- Carries one corner of a floating glass pane in a vacuum oven's door. The same part must fit all four corners.
- Datum: the point where the pane's edges would meet. The pane is 12 mm thick and weighs 3.4 kg.
- A rubber pad covers the corner, 2 mm thick on both faces and round the edges. It reaches 30 mm along each edge, laps 8.5 mm over the faces and has 3.75 mm outer radii.
- A fixed post, 6 mm across, stands square to the pane, 3 mm outside both edges. The part slides 5 mm along it.
- A spring round the post, 12 mm across, pushes it toward the chamber with 30 N. A washer 9 mm across ends the travel on the other side.
- The chamber's seal turns the corner at 45.5 mm radius, centred 55 and 53 mm in from the pane's edges; keep off it.
- The cabinet's front stays at least 12.5 mm behind the glass.
- Up to 150 °C; 4,800 a year.

At each corner, one piece must grip the glass, guide it on a post and take a spring. It is cut from 3 mm stainless 304 and folded: bare metal that slides on the post with no coating to wear off.

Two hooks, each 15 mm wide, wrap the padded edges on either side of the corner. Each has 16 mm of room inside, the thickness of glass and pad, with bends of 3.75 mm to match the pad. The corner between them stays open for the post and its washer. The shape is symmetrical about the diagonal, so one part fits all four corners.

An ear of 10 mm radius surrounds the post and gives the 12 mm spring a full seat. Its hole is 6.6 mm, free to slide.

Between ear and hooks the plate narrows to 14.5 mm, which leaves the folds free. The spring bends it there by 30 N x 14 mm / (14.5 x 3² / 6) = 19 MPa. The hooks end 5.5 mm from the seal.

The part in OpenSCAD (millimetres):

```openscad
// Pane retainer. Two hooks take the padded corner of the pane.
// In plan the origin is the point where the pane's edges would meet. z = 0 is the plate's face
// under the spring, z points to the chamber, and the glass starts at z = 5.

$fn = 96;

CLEAR = 6.6;  // clearance hole for the post guide
PANE_T = 12;
PAD_T = 2;
PAD_LAP = 8.5;
PAD_L = 30;
RETAINER_T = 3;
RETAINER_BEND = 3.75;
HOOK_W = 15;
POST_OUT = 3;

t = RETAINER_T;
ear = 10;
top = PANE_T + 2 * PAD_T + 1.5 * t;
root = PAD_T - RETAINER_BEND;
far = POST_OUT + ear;
neck = HOOK_W + t - PAD_L;
ear_low = -3;  // where the slanted side would meet the outer side
ear_turn = 90 - atan2(ear_low - neck, far - root);
ear_y = ear_low + ear * tan(ear_turn / 2);
eps = 0.01;

// The space between the bend centres, run out past the open end of the hook.
module hook_core() {
    z = t + RETAINER_BEND;
    x = -PAD_LAP - z;
    translate([x, z])
        square([root - x, top - t / 2 - RETAINER_BEND - z]);
}

// The section of a folded strip, RETAINER_BEND inside the bends.
module strip() {
    intersection() {
        difference() {
            offset(r = RETAINER_BEND + t) hook_core();
            offset(r = RETAINER_BEND) hook_core();
        }
        translate([-PAD_LAP, -eps])
            square([PAD_LAP + PAD_T + t + eps, top + t / 2 + 2 * eps]);
    }
}

module hook() {
    translate([0, HOOK_W - PAD_L, 0])
        rotate([90, 0, 0])
            linear_extrude(HOOK_W) strip();
}

module outline() {
    difference() {
        union() {
            polygon([
                [-15, -PAD_L], [root, -PAD_L], [root, root],
                [-PAD_L, root], [-PAD_L, -15]
            ]);
            // rounded ear around the post
            hull() {
                polygon([[root, neck], [root, root], [neck, root]]);
                for (p = [[far - ear, ear_y], [far - ear, far - ear], [ear_y, far - ear]])
                    translate(p) circle(r = ear);
            }
        }
        translate([POST_OUT, POST_OUT]) circle(d = CLEAR);
    }
}

module retainer() {
    union() {
        linear_extrude(t) outline();
        hook();
        mirror([1, -1, 0]) hook();
    }
}

retainer();
```
